This shaft carries one wheel of a small off-road robot and takes its torque from a gearmotor.

Distances run outward from the gearbox face.

- Motor shaft: 7.98 mm, ending at 22 mm, with a flat over its last 12 mm. A clip ends at 3.6 mm and must not be touched.
- At 17.5 mm a 6.35 mm radial screw, held in a collar of 12.8 mm bore, must reach the flat.
- Bearing: 12.7 mm bore, 60 to 67.9 mm. A shim and second collar follow, out to 79.5 mm; they slide on from the motor end.
- Wheel flange: 12.7 mm bore, inner face at 115.95 mm, welded on. It needs a stop there. The bore is 6 mm long.
- Wheel plane at 121.85 mm: 70 N upward, 52 N sideways at 127 mm radius, and 8.8 N m peak torque.
- 800 a year.

Everything from the motor end to 79.5 mm has to slide over one diameter, so I turn a 12.67 mm journal from 14.287 mm S235 bar. S235 also welds well. Between 79 and 111.85 mm from the inner end the bar keeps its full size, and the end of that length is the flange's stop.

At the bearing, the bending moment is 70 × 58 + 52 × 127 = 10.7 N m, or 53 MPa.

The inner end starts 4.1 mm from the gearbox, 0.5 mm clear of the clip. Its socket is reamed to 8 mm and 20 mm deep; the motor shaft enters 17.9 mm and can't bottom. Socket and journal are cut in one chucking, to run true.

A 6.5 mm hole through one wall, 13.4 mm from the end, passes the screw. The wall is 2.3 mm thick there, and the peak torque presses on it with about 115 MPa. The outer end is 12.67 mm again, and 127 mm is the full length.

CAD program (build123d, mm):

```python
"""Axle. Its inner end lies on z = 0, 4.1 mm outward of the gearbox face, and z points outward to the wheel.
The values named _X count from the robot's middle."""

from build123d import *

TRACK = 492
TUB_W = 381
WALL_X = TUB_W / 2
RIM_T = 1.9  # the rim's sheet, between the flange and the wheel plane
HUB_FLANGE_T = 4
HUB_X = TRACK / 2 - RIM_T - HUB_FLANGE_T  # the flange's inner face
TUBE_DEEP = 63.5
SPIGOT_H = 3.5
PLATE_T = 4.76
SPACER_H = 1.59
PLATE_X = WALL_X - TUBE_DEEP + SPIGOT_H - SPACER_H  # the plate's outer face
GEARBOX_X = PLATE_X - PLATE_T
PILOT_H = 2
SHAFT_CLIP_H = 1.6
SET_SCREW_AT = 17.5  # from the gearbox face
END_GAP = 0.5  # to the shaft's clip: the two collars lead all thrust into the wheel bearing
AXLE_X = GEARBOX_X + PILOT_H + SHAFT_CLIP_H + END_GAP
AXLE_D, AXLE_BAR, AXLE_L = 12.67, 14.287, 127
AXLE_JOURNAL = 79
AXLE_SHOULDER = HUB_X - AXLE_X
SOCKET_D, SOCKET_DEEP, SOCKET_DRILL, SOCKET_DRILLED, CROSS_HOLE = 8, 20, 7.8, 21, 6.5
CROSS_HOLE_AT = GEARBOX_X + SET_SCREW_AT - AXLE_X
LEAD_IN = 0.5
UP = (Align.CENTER, Align.CENTER, Align.MIN)

with BuildPart() as axle:
    Cylinder(AXLE_D / 2, AXLE_L, align=UP)
    with Locations((0, 0, AXLE_JOURNAL)):  # left as bar: its end is the flange's shoulder
        Cylinder(AXLE_BAR / 2, AXLE_SHOULDER - AXLE_JOURNAL, align=UP)
    with Locations(Location((0, 0, 0), (180, 0, 0))):  # socket for the 8 mm motor shaft
        Hole(SOCKET_D / 2, SOCKET_DEEP)
        Hole(SOCKET_DRILL / 2, SOCKET_DRILLED)
    ends = axle.edges().group_by(Axis.Z)
    chamfer(ends[0] + ends[-1], LEAD_IN)
    with Locations(Location((0, 0, CROSS_HOLE_AT), (-90, 0, 0))):  # the set screw passes here
        Cylinder(CROSS_HOLE / 2, AXLE_D, align=UP, mode=Mode.SUBTRACT)

result = axle.part
```
